An emitter at up to 30 kV must be held inside an ultra-high-vacuum chamber and fed from outside. The lower face of the flange that closes the chamber is the datum, with the vacuum below. A metal sleeve of 50.04 mm bore, 12 mm below to 20 mm above the datum, is at earth and must join the insulator vacuum-tight. The emitter's base is 11.9 mm across, its body 18 mm. Three 1.5 mm pins feed it, in line 3.5 mm apart with the middle one on the axis; a fourth, 13 mm off the axis, feeds an extractor cup of 36.06 mm bore that surrounds the emitter. Insulating oil fills the outer side. The chamber is baked at 120 °C. Yearly need: 120.

Alumina insulates, withstands baking and brazing, and gives off almost no gas. The blank is pressed, turned while soft and fired.

The body is a deep cup, 50 mm outside with a 36 mm well, so oil reaches down round the pins. The closed end is a web 14 mm thick at the middle. Its tip lies 66 mm below the datum, which gives more than 40 mm of ceramic surface between the extractor and the earthed sleeve. A 58 mm collar rests on the sleeve's top and sets the height.

The tip is 36 mm across to centre the extractor, with a 12 mm recess for the emitter. The seats of extractor and sleeve are ground after firing. So is the recess: firing scatters sizes by about 1% either way, 0.12 mm here, and the emitter's base has only 0.1 mm of play in it. The emitter's three 1.55 mm pin holes are diamond-drilled then too, because firing shrinkage would shift their pitch.

The extractor's pin stands 3.25 mm from the emitter's body. That is the shortest path over the ceramic between emitter and extractor, and must be tested for flashover.

The model, in CadQuery:

```python
"""Source insulator."""

import cadquery as cq

SOURCE_FLANGE_T = 20
WIRE_D = 1.5
INSULATOR_D = 50
SOURCE_PINS = [(0, -3.5, -64), (0, 0, -64), (0, 3.5, -64), (0, 13, -89)]  # heater, suppressor, heater, extractor
INSULATOR_WEB = (-66, -58, -44)  # its tip, the emitter's recess and the floor of its well

r, top, (tip, recess, floor) = INSULATOR_D / 2, SOURCE_FLANGE_T + 6, INSULATOR_WEB

bores = (
    cq.Workplane("XY", origin=(0, 0, tip))
    .pushPoints([(x, y) for x, y, _ in SOURCE_PINS])
    .circle((WIRE_D + 0.05) / 2)
    .extrude(floor - tip)
)

insulator = (
    cq.Workplane("XZ")
    .moveTo(0, recess)
    .lineTo(6, recess)
    .lineTo(6, tip)
    .lineTo(18, tip)
    .lineTo(18, -54)
    .lineTo(r, -46)
    .lineTo(r, SOURCE_FLANGE_T)
    .lineTo(r + 4, SOURCE_FLANGE_T)
    .lineTo(r + 4, top)
    .lineTo(18, top)
    .lineTo(18, floor + 2)
    .tangentArcPoint((16, floor), relative=False)
    .lineTo(0, floor)
    .close()
    .revolve(360, (0, 0, 0), (0, 1, 0))
    .cut(bores)
)

result = insulator
```
